On a drone's landing gear, a level cross brace ties two splayed legs together. I need the joint between brace and leg, 600 a year.

The leg is an 18 mm tube that runs straight through. The brace is a 16 mm tube that meets it at 68.5°, with both axes in one plane. Measured from the point where the axes cross, the brace's end stops at 15 mm. Both tubes have a 1.5 mm wall and a pilot hole for a 3.5 x 9.5 mm tapping screw, on the same side, square to that plane: in the leg at the crossing point, and in the brace at 32 mm.

In the worst landing, on one leg, the brace pulls with up to 440 N. The joint gets wet with spray and is knocked about in a pickup. There is no money for a complicated tool.

A tee with a slanted branch would need an angled slide in an injection mould, too much tool for 600 a year. I print it in PA12 from nylon powder, which needs none.

The run round the leg is 24 mm across and 38 mm long, and the branch is 21 mm across and reaches 42 mm from the crossing. The bores are 18.4 and 16.4 mm, with 0.4 mm for the printed surface. That leaves walls of 2.8 and 2.3 mm. The brace goes 27 mm into its branch, so it can't rock on its screw.

Two bosses on one side rise to 12.5 mm from the axes, with 3.7 mm clearance holes, so the screws bite only in the metal tubes. At the brace the boss gives the screw 4.3 mm of plastic to bear on: 440 N / (3.5 x 4.3 mm) is about 29 MPa, which PA12 bears, though a pull test should confirm it.

CAD program (CadQuery, mm):

```python
"""Brace tee."""

import math
import cadquery as cq

SPLAY = 21.5
LEG_D = 18
BRACE_D = 16
TEE_RUN_D = 24
TEE_L = 38
PRINTED_PLAY = 0.4
BRACE_TEE_D, BRACE_REACH, BRACE_FLOOR, BRACE_SCREW_AT, TEE_BOSS_D, TEE_BOSS_H = 21, 42, 15, 32, 8, 12.5
TAPPING_CLEAR = 3.7


def polar(r, angle):
    return r * math.cos(math.radians(angle)), r * math.sin(math.radians(angle))


def branch(angle):
    return cq.Workplane(cq.Plane(origin=(0, 0, 0), xDir=(0, 0, 1), normal=(*polar(1, angle), 0)))


def tee_body(angle, d, reach, screw_at):
    """A tee's outside: the run along x, the branch at angle from it in the xy plane, two screw bosses toward +z."""
    boss = cq.Solid.makeCone(TEE_BOSS_D / 2 + 1, TEE_BOSS_D / 2, TEE_BOSS_H)
    bosses = cq.Workplane("XY").pushPoints([(0, 0), polar(screw_at, angle)]).eachpoint(boss)
    return (
        cq.Workplane("YZ")
        .circle(TEE_RUN_D / 2)
        .extrude(TEE_L / 2, both=True)
        .union(branch(angle).circle(d / 2).extrude(reach))
        .union(bosses)
    )


def tee(play, angle, d, reach, floor, bore, screw_at):
    run_bore = cq.Workplane("YZ").circle((LEG_D + play) / 2).extrude(TEE_L / 2, both=True)
    branch_bore = branch(angle).workplane(offset=floor).circle((bore + play) / 2).extrude(reach)
    screws = (
        cq.Workplane("XY")
        .pushPoints([(0, 0), polar(screw_at, angle)])
        .circle(TAPPING_CLEAR / 2)
        .extrude(TEE_BOSS_H)
    )
    return tee_body(angle, d, reach, screw_at).cut(run_bore).cut(branch_bore).cut(screws)


BRACE_TEE = (90 - SPLAY, BRACE_TEE_D, BRACE_REACH, BRACE_FLOOR, BRACE_D, BRACE_SCREW_AT)

result = tee(PRINTED_PLAY, *BRACE_TEE)
```
